- Closes one end of a linear stage's base and stops a runaway carriage. 400 needed a year.
- Heights are from the base's underside, widths from its middle.
- The base's end is 105 wide and 46 high. It has M5 threads at (±46, 6.5) and (±28.5, 25), and 4 mm pins at (±48.5, 16) that stand out 6 mm. The T-slot along each of its sides, 25 up and 4.5 deep, is 3.6 high at its mouth and 6 high behind a 1.8 mm lip. It must stay open at the end, where M3 square nuts, 5.5 across and 1.8 thick, slide in.
- Two rubber bumpers, 18 mm across, are each held by an M4 screw from the inside at (±31, 50). Together they push outward with 7.5 kN in a crash, and the plate must not yield.
- A dust cover may be laid on top, 65 up, with two M3 screws 40 apart.
- Tooling can pass overhead, 71 up.
- Dry factory hall.

The crash sets the thickness. The bumpers push 25 mm above the upper screws, so the plate bends there with 7,500 × 25 = 187,500 N·mm. Less the counterbores and side slots, 77 mm of width is left. At 12 mm thick the stress is 187,500 / (77 × 12²/6) = 101 MPa, well under the roughly 240 MPa at which 6061-T6 yields.

It is milled from plate and anodised. Below 46 mm it follows the base; above, it narrows to 83 mm with 3.5 mm radii in the corners. The top is flat at 65 mm for the cover, with M3 threads 6 mm deep. The outer 2 mm rises behind that seat to a crown of 69.5 mm, still under the tooling.

One pin hole is round and the other a slot with 0.6 mm of float, so the two pins cannot fight. The M5 heads sink into counterbores 5.5 mm deep.

The plate's side slots are 6 mm high over their full 4.5 mm depth, with corner radii of 1.5 mm. At the 3.6 mm of the T-slot's mouth they would be 1.9 mm too low for the 5.5 mm nuts to pass.

The model, in CadQuery:

```python
"""End plate. The inner face lies at x = 0."""

import cadquery as cq

SIDES = (-1, 1)
PITCH = {3: 0.5, 4: 0.7, 5: 0.8}
CLEARANCE = {3: 3.4, 4: 4.5, 5: 5.5}
COUNTERBORE = {3: 6, 4: 8, 5: 9.5}
RUN_OUT = 3  # pitches drilled past a blind thread
LEAD_IN = 0.3
DOWEL_D = 4
DOWEL_DEPTH = 7
BASE_W = 105
BASE_H = 46
BASE_CHAMFER = 1.5
NUT_SLOT_Z, NUT_W, NUT_R = 25, 6, 1.5  # as high as the T-slot behind its lip, so that the nuts pass
NUT_DEPTH = 4.5
END_T, END_LIP_T = 12, 2
NECK_W, NECK_H, NECK_R = 83, 61.5, 3.5
CROWN_RISE, LIP_RISE = 6.5, 1.5
COVER_SEAT_Z, COVER_HOLE_SPAN, COVER_GROOVE_R = 65, 40, 2
END_SCREWS = [(s * y, z) for s in SIDES for y, z in ((46, 6.5), (28.5, 25))]  # M5
END_DOWELS = [(s * 48.5, 16) for s in SIDES]
DOWEL_FLOAT = 0.6  # the second dowel sits in a slot, so that the two cannot fight
END_BORE_DEPTH = 5.5
SHORT_THREAD = 6
END_BUMPERS = [(s * 31, 50) for s in SIDES]


def row(count, pitch):
    """Evenly spaced places about zero."""
    return [(k - (count - 1) / 2) * pitch for k in range(count)]


def grid(xs, ys):
    return [(x, y) for x in xs for y in ys]


COVER_SEAT_HOLES = grid([(END_T - END_LIP_T) / 2], row(2, COVER_HOLE_SPAN))


def tap_drill(d):
    return d - PITCH[d]


def drill_depth(d, thread):
    return thread + RUN_OUT * PITCH[d]


def end_plate_outline(x, rise):
    """The end plate seen along the stage, drawn at x, with its crown lifted by rise."""
    base, neck, top = BASE_W / 2, NECK_W / 2, NECK_H + rise
    return (
        cq.Workplane("YZ", origin=(x, 0, 0))
        .moveTo(-base + BASE_CHAMFER, 0)
        .lineTo(base - BASE_CHAMFER, 0)
        .lineTo(base, BASE_CHAMFER)
        .lineTo(base, BASE_H)
        .lineTo(neck + NECK_R, BASE_H)
        .tangentArcPoint((neck, BASE_H + NECK_R), relative=False)
        .lineTo(neck, top)
        .threePointArc((0, top + CROWN_RISE), (-neck, top))
        .lineTo(-neck, BASE_H + NECK_R)
        .tangentArcPoint((-neck - NECK_R, BASE_H), relative=False)
        .lineTo(-base, BASE_H)
        .lineTo(-base, BASE_CHAMFER)
        .close()
    )


# The end plate's body, flattened on top where a cover would be screwed down
below_seat = cq.Workplane("YZ").rect(BASE_W, 2 * COVER_SEAT_Z).extrude(END_T)
groove = cq.Workplane("YZ").center(0, COVER_SEAT_Z).circle(COVER_GROOVE_R).extrude(END_T - END_LIP_T)
body = end_plate_outline(0, 0).extrude(END_T - END_LIP_T).intersect(below_seat).cut(groove)
lip = end_plate_outline(END_T - END_LIP_T, LIP_RISE).extrude(END_LIP_T)

nut_slots = (
    cq.Workplane("YZ")
    .pushPoints(grid(row(2, BASE_W), [NUT_SLOT_Z]))
    .rect(2 * NUT_DEPTH, NUT_W)
    .extrude(END_T)
    .edges("|X")
    .fillet(NUT_R)
)

inner = cq.Workplane(cq.Plane(origin=(0, 0, 0), xDir=(0, -1, 0), normal=(-1, 0, 0)))
outer = cq.Workplane("YZ", origin=(END_T, 0, 0))
seat = cq.Workplane("XY", origin=(0, 0, COVER_SEAT_Z))

plate = (
    body.union(lip)
    .cut(nut_slots)
    .copyWorkplane(outer)
    .pushPoints(END_SCREWS)
    .cboreHole(CLEARANCE[5], COUNTERBORE[5], END_BORE_DEPTH)
    .pushPoints(END_BUMPERS)
    .hole(4)
)
plate = (
    plate.copyWorkplane(inner)
    .pushPoints(END_DOWELS[:1])
    .cskHole(DOWEL_D, DOWEL_D + 2 * LEAD_IN, 90, depth=DOWEL_DEPTH)
    .pushPoints(END_DOWELS[1:])
    .slot2D(DOWEL_FLOAT + DOWEL_D, DOWEL_D)
    .cutBlind(-DOWEL_DEPTH)
)

# The slot's mouth lies on the far side, as the inner face is seen from behind
slot_y, slot_z = -END_DOWELS[1][0], END_DOWELS[1][1]
plate = plate.edges(
    cq.selectors.BoxSelector(
        (-0.1, slot_y - DOWEL_D / 2 - DOWEL_FLOAT, slot_z - DOWEL_D / 2 - 0.1),
        (0.1, slot_y + DOWEL_D / 2 + DOWEL_FLOAT, slot_z + DOWEL_D / 2 + 0.1),
    )
).chamfer(LEAD_IN)

# Blind tapped holes for the cover
plate = (
    plate.copyWorkplane(seat)
    .pushPoints(COVER_SEAT_HOLES)
    .cboreHole(tap_drill(3), 3, SHORT_THREAD, depth=drill_depth(3, SHORT_THREAD))
)

result = plate
```
